400 a year, four per machine: brackets that hold a sheet-steel hood down on an aluminium plate.

- Datum: the hood's inner face and the plate's top.
- The hood is 1.5 mm steel, upright, and its lower edge ends just above the plate.
- The plate has an M5 thread 20.5 mm inward from the hood's face.
- A 4 mm frame plate lies on the aluminium from 32.5 mm inward.
- The hood is lowered on from above with the brackets already in it, and released again by one long key from above.
- Each bracket holds 100 N in any direction when someone pulls at the hood.
- The hood's position varies by a few tenths of a millimetre after welding.

An angle does this: one leg against the hood, the other on the plate under the screw. It is cut from 2 mm DC01, bent once and welded into the hood, then powder coated with it.

The foot is 29.5 mm long and so ends 3 mm short of the frame plate. The upright leg is 28 mm high, and both are 40 mm wide, which gives a fair length of weld on thin sheet. The foot points inward, so the key comes straight down onto the screw.

The hole is 6 mm for an M5 screw and takes up half a millimetre each way.

Pulled up with 100 N, the foot bends at the screw with a lever of 19.5 mm. Across the hole 34 mm of width is left: 1,950 / (34 × 2² / 6) = 86 MPa, which DC01 holds without staying bent.

The part in FreeCAD (millimetres):

```python
"""Hood bracket. The screw's axis is x = y = 0; the plate's top lies at z = 247 and the hood's inner face at x = 20.5."""

import math
import FreeCAD as App
import Part
from FreeCAD import Vector

CABINET_Z = 247
HOOD_REACH = 20.5
BRACKET_T = 2

WIDTH = 40
INSIDE_R = BRACKET_T
OUTSIDE_R = INSIDE_R + BRACKET_T


def point(x, z):
    """A point of the section, which lies at the bracket's low y side."""
    return Vector(x, -WIDTH / 2, z)


# The section of the folded sheet
x0, x1 = -9, HOOD_REACH
z0, z1 = CABINET_Z, CABINET_Z + 28
xc, zc = x1 - OUTSIDE_R, z0 + OUTSIDE_R  # centre of the bend
c45 = math.cos(math.radians(45))

section = Part.Wire([
    Part.LineSegment(point(x0, z0), point(xc, z0)).toShape(),
    Part.Arc(point(xc, z0), point(xc + OUTSIDE_R * c45, zc - OUTSIDE_R * c45), point(x1, zc)).toShape(),
    Part.LineSegment(point(x1, zc), point(x1, z1)).toShape(),
    Part.LineSegment(point(x1, z1), point(x1 - BRACKET_T, z1)).toShape(),
    Part.LineSegment(point(x1 - BRACKET_T, z1), point(x1 - BRACKET_T, zc)).toShape(),
    Part.Arc(point(x1 - BRACKET_T, zc), point(xc + INSIDE_R * c45, zc - INSIDE_R * c45), point(xc, z0 + BRACKET_T)).toShape(),
    Part.LineSegment(point(xc, z0 + BRACKET_T), point(x0, z0 + BRACKET_T)).toShape(),
    Part.LineSegment(point(x0, z0 + BRACKET_T), point(x0, z0)).toShape(),
])
bracket = Part.Face(section).extrude(Vector(0, WIDTH, 0))

# The screw's hole
bracket = bracket.cut(Part.makeCylinder(6 / 2, BRACKET_T + 2, Vector(0, 0, CABINET_Z - 1)))

result = bracket
Part.show(result)
```
